When a prosthetic knee straightens, a nose on its upper half lands on a bridge in the shin, and this pad has to soften and carry that contact. Measured from the knee axis, the nose's flat underside runs from 23.5 to 39.2 mm forward, is 40.8 mm wide with front corners of 10 mm radius, and stops 3 mm below the axis. The bridge starts 22.4 mm forward, with its top 4.5 mm below the axis; a pocket with its floor at 6 mm will be cut to the pad's outline, 0.3 mm larger all round, and the pad glued into it. Push-off presses the two together with 178 N m about the axis, about a million times a year, outdoors from −10 to 40 °C. Yearly need: 1,500.

Area is what keeps this pad alive, so it fills the nose's flat: 16.5 mm long and 41 mm wide, starting at 23.5 mm, with the same 10 mm front corners. At a mean arm of 31 mm, 178 N m is 5.7 kN. On about 600 mm² that makes 9.6 MPa, so I choose a hard polyurethane of 95 Shore A.

Pocket floor and nose set the thickness at 3 mm. Half of it lies in the pocket, where the glue keeps the pad from spreading and sliding, and the walls, 0.3 mm off, back it up; the other half stands proud and can give. The rear corners have only 1.5 mm of radius, to keep area near the pocket's back edge.

It is injection moulded, with 1° of taper on its sides for release. The narrower face points up to the nose.

CAD program (FreeCAD, mm):

```python
"""Extension pad. Polyurethane of 95 Shore A, thin, wide and half sunk in its pocket.

x runs forward from the knee axis; z = 0 is the pocket's floor, 6 mm below that axis."""

import math

import FreeCAD as App
import Part
from FreeCAD import Vector

PAD_T = 3
PAD_X = (23.5, 40)
PAD_W = 41
PAD_CORNER = 10
NOSE_X = PAD_X[1]


def outline(corners, z=0.0):
    """A wire at height z round a rectangle's corners (x, y, radius), anticlockwise from the low one."""
    arcs = []
    for (x, y, radius), start in zip(corners, (180, 270, 0, 90)):
        a = math.radians(start)
        b = a + math.pi / 2
        centre = Vector(x - radius * (math.cos(a) + math.cos(b)), y - radius * (math.sin(a) + math.sin(b)), z)
        arcs.append(Part.Circle(centre, Vector(0, 0, 1), radius).toShape(a, b))
    edges = []
    for i, arc in enumerate(arcs):
        side = Part.LineSegment(arcs[i - 1].Vertexes[-1].Point, arc.Vertexes[0].Point)
        edges += [side.toShape(), arc]
    return Part.Wire(edges)


def nose_plan(back, width, play=0.0, corner=1.5):
    """The pad's corners from above, its front rounded like the nose; play widens it all round."""
    x0, x1, y = back - play, NOSE_X + play, width / 2 + play
    return [(x0, -y, corner + play), (x1, -y, PAD_CORNER + play), (x1, y, PAD_CORNER + play), (x0, y, corner + play)]


# The sides lean in by 1 degree towards the top
draft = PAD_T * math.tan(math.radians(1))
bottom = outline(nose_plan(PAD_X[0], PAD_W))
top = outline(nose_plan(PAD_X[0], PAD_W, play=-draft), PAD_T)
pad = Part.makeLoft([bottom, top], True, True)

result = pad
Part.show(result)
```
